Cables carrying 800 A off centre throw stray flux at a sensitive ring coil, and this part, one on each side of the coil, leads that flux past it. From the coil's centre, the taped coil spans radii of 61.8 to 76.2 mm and 13.7 mm each way along the axis. Two 0.8 mm wires leave it outward on the mid-plane.

The pair must not close a metal loop round the coil's section, since that would short-circuit the transformer. Rubber tape goes over both, and resin is cast round them, so they may use radii from 59 to 79 mm. The yearly number is 12,000.

Stray flux needs an easy path round the coil, so the part is a ring-shaped channel of low-carbon steel, DC01, 1 mm thick. It is annealed after forming, because cold work spoils its magnetic softness.

The channel is 15.2 mm wide inside, leaving 0.4 mm on each side of the taped coil. Its web rests on the coil's face.

The rim stops 1.5 mm short of the mid-plane. Two cups therefore leave a 3 mm gap all round, which breaks the loop and lets the wires out with about 1 mm to spare on either side.

Each cup is pressed from a flat ring in one stroke: the outer edge is drawn in and the bore flanged out by about a quarter, which this ductile steel should allow. The rims come out slightly uneven, but the gap absorbs that, so they are brushed and not trimmed.

The model, in CadQuery:

```python
"""Shield cup."""

import cadquery as cq

CORE_D = 138
CORE_W = 7
CORE_H = 16
PAD_GAP = 1.4
CASE_PLAY = 0.9
CASE_WALL = 1.6
CASE_FLOOR = 2
CASE_R = 1.2
LID_T = 1.6
LID_SKIRT = 2.6
WIRE_D = 0.8
WRAP_T = 0.4
SHIELD_T = 1
SHIELD_PLAY = 0.4
SHIELD_GAP = 3
TROUGH_W, TROUGH_H = CORE_W + 2 * CASE_PLAY, CORE_H + 2 * PAD_GAP + LID_SKIRT
CASE_W, CASE_H = TROUGH_W + 2 * CASE_WALL, CASE_FLOOR + TROUGH_H + LID_T
OVER_WRAP = WIRE_D + WRAP_T  # each layer's outside, from the case
OVER_SHIELD = OVER_WRAP + SHIELD_T


def layer(outer, play=0):
    """A solid closed ring round the core case, out to a distance from it. Play widens it radially."""
    section = (
        cq.Sketch()
        .rect(CASE_W + 2 * (outer + play), CASE_H + 2 * outer)
        .vertices()
        .fillet(CASE_R + outer)
        .reset()
    )
    return (
        cq.Workplane("XZ")
        .placeSketch(section.moved(cq.Location((CORE_D / 2, 0, 0))))
        .revolve(360, (0, 0, 0), (0, 1, 0))
    )


cup = (
    layer(OVER_SHIELD, SHIELD_PLAY)
    .copyWorkplane(cq.Workplane("XY", origin=(0, 0, SHIELD_GAP / 2)))
    .split(keepTop=True)  # the rims stay apart: no shorted turn
    .cut(layer(OVER_WRAP, SHIELD_PLAY))
)

result = cup
```
